Teaching labs want to measure several liquids at one loading of a spectrophotometer. This rotor holds the cuvettes and carries them through the beam; 2,000 a year.

- A blank and at least five samples, in cuvettes 12.5 mm square and 45 high, lit 15 above their base. Users must be able to grip them.
- The beam is level, 7 wide and 9 high, and passes 17 from the rotor's axis. Beyond the cuvette it must leave unhindered.
- A steel leaf, 7 wide, pushes each cuvette sideways, across the beam, with 3.2 N. A 2.2 tapping screw holds it on top.
- The hub is 25 across, with its seat 17.5 above the beam. From this rise a spigot, 9.9 across and 11.5 high, and a 3 mm drive pin, 9 from the axis. A nut on an M6 stud clamps the rotor.
- It lifts out by hand through an opening whose nearest edge is 59 from the axis.
- It meets spilt samples, water and 70% ethanol.

Seven pockets fit in a rotor 114 mm across, which clears the opening by 2. One moulding in black acetal forms them all, and it stands water and ethanol.

The pocket being read has its middle 17 to one side of the axis, on the beam's line. Past the cuvette the light then clears the hub and leaves between two pockets opposite.

Each pocket is 12.8 square at its floor, 15.6 below the beam, and leaves 10 of the cuvette to grip. The cuvette stands on a seat 8 square, raised 0.6 to 15 below the beam, and two round reliefs flank the wall it is pushed against. Its edges thus stay off the pocket's radii. A channel opposite takes the leaf.

The beam's windows are 8.5 wide at the top, lean 3° and run out below, so the mould's halves shut on each other and need no slides.

The boss in the middle makes the bore 12.5 long, 1 more than the spigot, so the nut clamps plastic. Round it stands a collar, 27 across and 10 high, to lift the rotor by.

The part in CadQuery (millimetres):

```python
"""Carousel. The rotor turns about the z axis, and the beam runs along y at x = 17, z = 85."""

import math

import cadquery as cq

DRAFT = 1
RIB_ROOT = 1
SHUT_OFF = 3  # the lean of faces on which the halves of a mould shut
RAIL = 105
BEAM = 85
FINE = 0.5
CELLS, CELL_AT, POCKET, CELL_FLOOR, CAROUSEL_R, DISC = 7, (17, -39), 12.8, BEAM - 15, 57, 2.5
RELIEF, GUTTER, CELL_SEAT, BEAM_WINDOW = 0.7, 0.6, 8, (8.5, BEAM + 9)  # the cuvette's edges stand clear of the pocket's radii
GRIP = (27, 10)
SPIGOT = 10
DRIVE_PIN = 9
LEAF_W = 7
LEAF_SCREW = 14.5
POCKETS = [
    cq.Location((0, 0, 0), (0, 0, 1), 360 * k / CELLS) * cq.Location((CELL_AT[0], CELL_AT[1], 0))
    for k in range(CELLS)
]


def lean(height, draft):
    """How far a drafted face moves sideways over this height."""
    return height * math.tan(math.radians(draft))


def level(z):
    return cq.Workplane("XY", origin=(0, 0, z))


def at_pockets(body):
    return cq.Workplane(obj=cq.Compound.makeCompound([body.val().moved(at) for at in POCKETS]))


def room(z, grow):
    """The pocket's outline with its leaf channel and round reliefs, but without the land between these."""
    half, leaf, end = POCKET / 2, LEAF_W / 2 + 0.3, 10.3
    inner = half - 2 * RELIEF - grow
    return (
        level(z)
        .moveTo(half + grow, -half - grow)
        .lineTo(half + grow, -leaf - grow)
        .lineTo(end - RIB_ROOT, -leaf - grow)
        .tangentArcPoint((end + grow, -leaf + RIB_ROOT), relative=False)
        .lineTo(end + grow, leaf - RIB_ROOT)
        .tangentArcPoint((end - RIB_ROOT, leaf + grow), relative=False)
        .lineTo(half + grow, leaf + grow)
        .lineTo(half + grow, half + grow)
        .lineTo(-half, half + grow)
        .tangentArcPoint((-half, inner), relative=False)
        .lineTo(-half + 2 * RELIEF, inner)
        .lineTo(-half + 2 * RELIEF, -inner)
        .lineTo(-half, -inner)
        .tangentArcPoint((-half, -half - grow), relative=False)
        .close()
        .val()
    )


def cell_pocket():
    """The cuvette is pushed against a land between two round reliefs, and its leaf has a channel opposite."""
    half, floor = POCKET / 2, CELL_FLOOR - GUTTER
    grow = lean(RAIL - floor, FINE)
    land = (
        cq.Workplane("XZ")
        .polyline([(-half, floor), (0, floor), (0, RAIL), (-half - grow, RAIL)])
        .close()
        .extrude(half - RELIEF, both=True)
    )
    pin = cq.Workplane(obj=cq.Solid.makeLoft([room(floor, 0), room(RAIL, grow)], True)).union(land)
    return pin.faces("<Z").edges().fillet(GUTTER)


def beam_windows():
    width, head = BEAM_WINDOW
    height = head - (CELL_FLOOR - DISC)
    grow = lean(height, SHUT_OFF)
    y = (POCKET / 2 + 10) / 2
    return (
        level(CELL_FLOOR - DISC)
        .pushPoints([(0, y), (0, -y)])
        .rect(width + 2 * grow, 10 - POCKET / 2 + 2 * grow)
        .extrude(height, taper=SHUT_OFF)
    )


# the disc with the cells' housings below it
side = POCKET / 2 + 2.3
flank = [(-side, side), (side, side), (side, 6.1), (12.6, 6.1)]
points = [(x, -y) for x, y in flank] + flank[::-1]
housing = (
    level(RAIL - DISC)
    .placeSketch(cq.Sketch().polygon(points + points[:1]).vertices().fillet(1.2))
    .extrude(CELL_FLOOR - RAIL, taper=FINE)
)
body = (
    level(RAIL - DISC)
    .circle(CAROUSEL_R - 1)
    .extrude(DISC - 1)
    .union(at_pockets(housing))
    .edges(
        cq.selectors.BoxSelector(
            (2 - CAROUSEL_R, 2 - CAROUSEL_R, RAIL - DISC - 0.1),
            (CAROUSEL_R - 2, CAROUSEL_R - 2, RAIL - DISC + 0.1),
            boundingbox=True,
        )
    )
    .fillet(RIB_ROOT)
)

# the rim, the nut's seat, and a collar to lift it by
top = RAIL + GRIP[1]
slope = lean(GRIP[1], DRAFT)
seat_r, collar_r = (SPIGOT + 4.4) / 2, GRIP[0] / 2
rim = (
    cq.Workplane("XZ")
    .polyline(
        [
            (0, RAIL - DISC),
            (CAROUSEL_R - 2 - lean(8 - DISC, 2), RAIL - DISC),
            (CAROUSEL_R - 2, RAIL - 8),
            (CAROUSEL_R, RAIL - 8),
            (CAROUSEL_R - lean(8, 2), RAIL),
            (collar_r, RAIL),
            (collar_r - slope, top),
            (collar_r - 2 + slope, top),
            (collar_r - 2, RAIL),
            (seat_r, RAIL),
            (seat_r - slope, top),
            (0, top),
        ]
    )
    .close()
    .revolve(360, (0, 0, 0), (0, 1, 0))
    .edges(cq.selectors.RadiusNthSelector(-2))
    .fillet(1.5)
)


def is_root(edge):
    if edge.geomType() != "CIRCLE":
        return False
    z = edge.startPoint().z
    return abs(z - RAIL + DISC) < 0.01 or (abs(z - RAIL) < 0.01 and edge.radius() < collar_r + 0.1)


rim = rim.edges().filter(is_root).fillet(RIB_ROOT)
body = body.union(rim).cut(at_pockets(cell_pocket())).cut(at_pockets(beam_windows()))

# the cuvettes' seats, the leaves' screws and the lead-in of the pockets
seat = (
    level(CELL_FLOOR - DISC)
    .rect(CELL_SEAT + 2 * GUTTER, CELL_SEAT + 2 * GUTTER)
    .extrude(DISC)
    .edges("|Z")
    .fillet(1 + GUTTER)
    .faces(">Z")
    .edges()
    .chamfer(GUTTER)
)
boss = cq.Workplane(
    obj=cq.Solid.makeCone(
        2.5,
        2.5 - lean(8 - DISC, DRAFT),
        8 - DISC,
        cq.Vector(LEAF_SCREW, 0, RAIL - DISC),
        cq.Vector(0, 0, -1),
    )
)
screw = level(RAIL - 8).center(LEAF_SCREW, 0).circle(1.75 / 2).extrude(8)
lead_in = level(RAIL).rect(POCKET + 2.2, POCKET + 2.2).extrude(-1.5, taper=30)
body = (
    body.union(at_pockets(seat))
    .union(at_pockets(boss))
    .cut(at_pockets(screw))
    .cut(at_pockets(lead_in))
)

body = body.cut(level(RAIL - DISC).circle((SPIGOT + 0.1) / 2).extrude(GRIP[1] + DISC))
body = body.cut(level(RAIL - DISC).center(-DRIVE_PIN, 0).circle(3.2 / 2).extrude(DISC + RIB_ROOT))

result = body
```
